Around the mouth of a cell culture chamber, a seal has to keep humid air with 5% CO2 behind an inner door that is latched by hand. The chamber's wall is 1.5 mm thick, 514 x 610 mm inside with 32 mm corners, and its edge stands 4 mm in front of the cabinet's face, in an opening of 520 x 616 mm; the shut door's flat back lies 8 mm in front of that face. The seal must come off for cleaning, stand 130 °C dry heat and 70% ethanol, and let a water pan slide out over its lower side; 800 are needed each year.

Dry heat at 130 °C and ethanol point to silicone. I mould the ring in one piece, so it has no joint that could leak or open.

- **Grip:** a groove 4 mm deep and 1 mm wide is pushed over the 1.5 mm edge. The stretched rubber holds itself there and pulls off by hand.
- **Seal:** a lip about 0.9 mm thick leans outward and stands 9.5 mm high when free. The door, at 8 mm, bends it by 1.5 mm. Bending a thin lip takes far less force than squashing a solid bead, which suits a hand latch. The body is only 5.5 mm high, so the door never presses on it.
- **Gap:** the outer side reaches 2 mm over the cabinet's face and so covers the 1.5 mm slit round the chamber's wall.
- **Ramp:** inside, a wedge 6 mm long rises to 2 mm, so the pan rides up over the seal instead of catching on a step.

The part in CadQuery (millimetres):

```python
"""Inner gasket."""

import cadquery as cq

T = 1.5
ROOM_W = 514
ROOM_H = 610
ROOM_R = 32
NOSE = 4
GASKET = [(-2, 0), (-0.25, -6), (0.25, -6), (0.25, NOSE), (T - 0.25, NOSE), (T - 0.25, 0), (5, 0), (5, 5.5), (3, 5.5), (5.6, 8.9), (4.9, 9.5), (1.8, 5.5), (-2, 5.5)]
size = (ROOM_W, ROOM_H)
r = ROOM_R
section = GASKET

x, y = size[0] / 2, size[1] / 2
path = (
    cq.Workplane("XY")
    .moveTo(x, 0)
    .lineTo(x, y - r)
    .tangentArcPoint((-r, r))
    .lineTo(-x + r, y)
    .tangentArcPoint((-r, -r))
    .lineTo(-x, -y + r)
    .tangentArcPoint((r, -r))
    .lineTo(x - r, -y)
    .tangentArcPoint((r, r))
    .close()
)

result = (
    cq.Workplane("XZ", origin=(x, 0, 0))
    .polyline(section)
    .close()
    .sweep(path, isFrenet=True)
)
```
